A brace is wanted that keeps an upright square to its deck and also carries the controls of a small workshop machine. Take the corner where the deck's top meets the upright's outer face as datum. The deck has joints centred 24 and 94 mm out, and the upright has joints 139 and 270 mm up. Each joint is a pair of openings for 10 mm tabs, 26.7 mm apart, with a 3.4 mm screw hole midway; both boards are 6.35 mm thick. The upright leans on its two braces with less than 1 N m in all. A 70 x 42 mm control panel lies on the front, centred 54 mm out and 50 mm up, with M3 screws on a 59 x 31 mm rectangle. Behind it, a jack and a potentiometer need a space 49 mm wide and 19 mm high about the panel's centre. The deck ends 131.65 mm from the upright. Yearly need: 100.

With under 1 N m to carry, stiffness comes from reach rather than thickness. The brace is a tall triangle, 118 mm along the deck and 297 mm up the upright, so it holds the upright close to its top. It is laser-cut from 6.35 mm melamine-faced MDF.

Four tab pairs fit the given joints. Between the tabs of each pair, a T-slot 12.7 mm deep holds an M3 nut 6.35 mm in from the edge, where an M3 x 16 screw through the neighbouring board reaches it.

The sloping edge still leaves room for the whole panel at its upper outer corner. A 50 x 22 mm window with 5 mm corner radii clears the jack and potentiometer, and leaves wood round it for the four 3.4 mm screw holes. The panel therefore lies flat on the board and covers the window. The inner lower corner is relieved by 6.35 x 58 mm.

CAD program (FreeCAD, mm):

```python
"""Panel gusset."""

import FreeCAD as App
import Part
from FreeCAD import Vector

T = 6.35
TAB_W, TAB_PITCH = 10, 26.7
SLOT_DEPTH, NUT_SEAT = 12.7, 6.35
POCKET_W, POCKET_H = 5.8, 2.7
CLEAR = {3: 3.4, 4: 4.5, 6: 6.6, 8: 8.2}
GUSSET_FOOT = 118
GUSSET_H = 297
GUSSET_TIP, GUSSET_KNEE = 4, (25, 274)
GUSSET_FOOT_JOINTS, GUSSET_WALL_JOINTS = (24, 94), (139, 270)
GUSSET_RELIEF_H = 58
PANEL_AT = (54, 50)
PANEL_SCREWS = (59, 31)
WINDOW = (50, 22)


def spot(x, y, turn=0):
    """A joint's place on a board; its own y points out of the edge."""
    return App.Placement(Vector(x, y, 0), App.Rotation(Vector(0, 0, 1), turn))


def block(width, height, x, y):
    """A block as thick as the board, centred on x and standing on y."""
    return Part.makeBox(width, height, T, Vector(x - width / 2, y, 0))


def tabs(board, places, width=TAB_W):
    """Two tabs, and between them the T-slot that traps the nut."""
    apart = (TAB_PITCH - TAB_W + width) / 2
    added = [block(width, T, x, 0) for x in (-apart, apart)]
    removed = [
        block(CLEAR[3], SLOT_DEPTH, 0, -SLOT_DEPTH),
        block(POCKET_W, POCKET_H, 0, -NUT_SEAT - POCKET_H),
    ]
    board = board.multiFuse([s.transformed(p.toMatrix()) for p in places for s in added])
    board = board.removeSplitter()
    return board.cut([s.transformed(p.toMatrix()) for p in places for s in removed])


def holes(diameter, *points):
    return [Part.makeCylinder(diameter / 2, T, Vector(x, y, 0)) for x, y in points]


def corners(width, height):
    return [(x * width / 2, y * height / 2) for y in (-1, 1) for x in (-1, 1)]


def gusset_board():
    """Its foot lies along x, and the edge that meets the upright along y."""
    points = [(0, 0), (GUSSET_FOOT, 0), GUSSET_KNEE, (GUSSET_TIP, GUSSET_H), (0, GUSSET_H), (0, 0)]
    outline = Part.makePolygon([Vector(x, y, 0) for x, y in points])
    board = Part.Face(outline).extrude(Vector(0, 0, T))
    board = board.cut(Part.makeBox(T, GUSSET_RELIEF_H, T))
    return tabs(
        board,
        [spot(x, 0, 180) for x in GUSSET_FOOT_JOINTS] + [spot(0, y, 90) for y in GUSSET_WALL_JOINTS],
    )


px, py = PANEL_AT
window = block(*WINDOW, px, py - WINDOW[1] / 2)
window = window.makeFillet(5, [e for e in window.Edges if e.BoundBox.ZLength > T / 2])
screws = holes(CLEAR[3], *[(px + x, py + y) for x, y in corners(*PANEL_SCREWS)])

gusset = gusset_board().cut([window] + screws).removeSplitter()

result = gusset
Part.show(result)
```
